- Sits between an end wall of a steel battery case and the first two batteries, and keeps their plastic cases off sharp metal.
- Wall to batteries: 8 mm. The batteries cover x −90 to 90 and z 2.2 to 72.2 (x from the centre, z from the case's underside).
- Rivet tail at x 86, z 46.5, standing 5.6 mm off the wall. A folded sheet tab lies round it, x 80 to 94, z 24 to 52.
- Front wall only: nuts of 6.3 mm diameter with screw tips, up to 1.8 mm high, at x −59 and −40, z 21; two more nuts at x ±45, z 68.5.
- Worst load: all eight batteries, 14.4 kg, break loose at 15 g.
- One part for both ends, 4,000 a year.

The pack would arrive with 14.4 x 9.81 x 15 = 2.1 kN, and the rivet tail is only 2.4 mm from the battery. Sponge would collapse through that distance. Solid chloroprene of 70 Shore A, 8 mm thick, does not: over 156 x 50 mm the pressure is about 0.28 MPa, and with a modulus near 5.5 MPa it gives about 0.4 mm.

The width of 156 mm ends 2 mm short of the folded tab. The height of 50 mm, centred at z 33, stays below the upper nuts.

Two 9 mm holes clear the 6.3 mm nuts, so the pad lies flat on the wall. At the rear they are not needed, but they cost little area and keep one part for both ends. It is cut from self-adhesive sheet on a steel-rule die, with 2 mm corners.

The model, in FreeCAD:

```python
"""End pad, lying with its glued face at z = 0. The origin is its centre, at the case's x 0, z 33; on the front wall x runs as in the case and y points down."""

import FreeCAD as App
import Part
from FreeCAD import Vector

PLUG_X, PLUG_Z = -65, 21
PLUG_SCREWS = (6, 25)
PLUG_HOLES = [(PLUG_X + x, PLUG_Z) for x in PLUG_SCREWS]
END_PAD, PAD_Z, PAD_HOLE = (156, 50, 8), 33, 9      # solid rubber of 70 Shore A, keeps the batteries off the rivet tails
PAD_HOLES = [(x, PAD_Z - z) for x, z in PLUG_HOLES]
CORNER_R = 2


def die_cut(length, width, thickness, holes=()):
    pad = Part.makeBox(length, width, thickness, Vector(-length / 2, -width / 2, 0))
    pad = pad.makeFillet(CORNER_R, [e for e in pad.Edges if e.BoundBox.ZLength > thickness / 2])
    for x, y in holes:
        pad = pad.cut(Part.makeCylinder(PAD_HOLE / 2, thickness + 2, Vector(x, y, -1)))
    return pad


result = die_cut(*END_PAD, holes=PAD_HOLES)
Part.show(result)
```
